Each of a robot's two cameras looks down and inward at the skin under an ultrasound probe. One mount per camera is needed, 40 a year, the same for both.

Datum: the top edge of the mount's upright back face, x outward, z up, y along the face.

- The back face bears on a frame with M3 threads at y = ±8, z = -7. Screws are 16 mm long, and the frame takes 4 mm of them.
- The camera's mounting side is 40 mm wide and 16 mm high, with its upper edge at x = 12, z = -14.
- The camera looks 30 degrees inward from straight down.
- It has M2.5 threads 5 mm deep, 30 mm apart, 6 mm below that upper edge along the side. Screws are 8 mm long.
- Camera and lamps weigh under 50 g, but the angle must not drift after calibration.

The angle should be cut into the part, because anything adjustable could drift. So the mount is a solid wedge, milled from aluminium. Its profile is cut on end in one set-up, which fixes the 30 degrees between back and camera face.

It is 42 mm long, slightly more than the camera's width. The upper part is 12 mm thick, so a 16 mm screw leaves 4 mm for the frame. The camera face is 13 mm high, which backs most of the camera's 16 mm side.

The camera's screws come from behind, at right angles to the sloping face, so these holes are made on an angle plate. Counterbores leave 4 mm of metal under the heads, and an 8 mm screw then reaches 4 mm into the camera's 5 mm thread. At y = ±15 they stay clear of the frame's screws at ±8. The top outer edge has a 3 mm chamfer.

CAD program (build123d, mm):

```python
"""Camera wedge. Holds a camera at its tilt."""

import math
from build123d import *

CLEAR = {2: 2.4, 2.5: 2.9, 3: 3.4, 4: 4.5}  # ISO 273
SINK = {2: 4.3, 2.5: 5, 3: 6, 4: 8}  # counterbores for ISO 4762
LEFT = (-1, 0, 0)
RIGHT = (1, 0, 0)
WEDGE_L = 42
WEDGE_HOLE = 8
WEDGE_HOLE_Z = -7
WEDGE_T = 12
CAMERA, CAMERA_TILT, CAMERA_DROP, CAMERA_HOLE = (36, 40, 16), 30, -14, 15


def sin(degrees):
    return math.sin(math.radians(degrees))


def cos(degrees):
    return math.cos(math.radians(degrees))


def spots(points, way):
    """Places on a face whose outward normal is way."""
    return [Plane(p, z_dir=way).location for p in points]


def both(half):
    return -half, half


def bore(d, depth, places):
    with Locations(*places):
        Cylinder(d / 2, depth, align=(Align.CENTER, Align.CENTER, Align.MAX), mode=Mode.SUBTRACT)


def counterbored(size, sunk, depth, places):
    bore(SINK[size], sunk, places)
    bore(CLEAR[size], depth, places)


CAMERA_ON_WEDGE = Pos(WEDGE_T, 0, CAMERA_DROP) * Rot(0, CAMERA_TILT, 0)
CAMERA_GRIP = 4


def camera_screw_places():
    return [CAMERA_ON_WEDGE * place for place in spots([(-CAMERA_GRIP, y, -CAMERA[2] / 2 + 2) for y in both(CAMERA_HOLE)], LEFT)]


face = CAMERA[2] - 3
foot = (WEDGE_T - face * sin(CAMERA_TILT), CAMERA_DROP - face * cos(CAMERA_TILT))
with BuildPart() as wedge:
    with BuildSketch(Plane.XZ):
        Polygon((0, 0), (0, foot[1] + foot[0] * math.tan(math.radians(CAMERA_TILT))), foot, (WEDGE_T, CAMERA_DROP), (WEDGE_T, -3), (WEDGE_T - 3, 0), align=None)
    extrude(amount=WEDGE_L / 2, both=True)
    bore(CLEAR[3], WEDGE_T, spots([(WEDGE_T, y, WEDGE_HOLE_Z) for y in both(WEDGE_HOLE)], RIGHT))
    counterbored(2.5, 10, 10 + CAMERA_GRIP, [place * Pos(0, 0, 10) for place in camera_screw_places()])

result = wedge.part
```
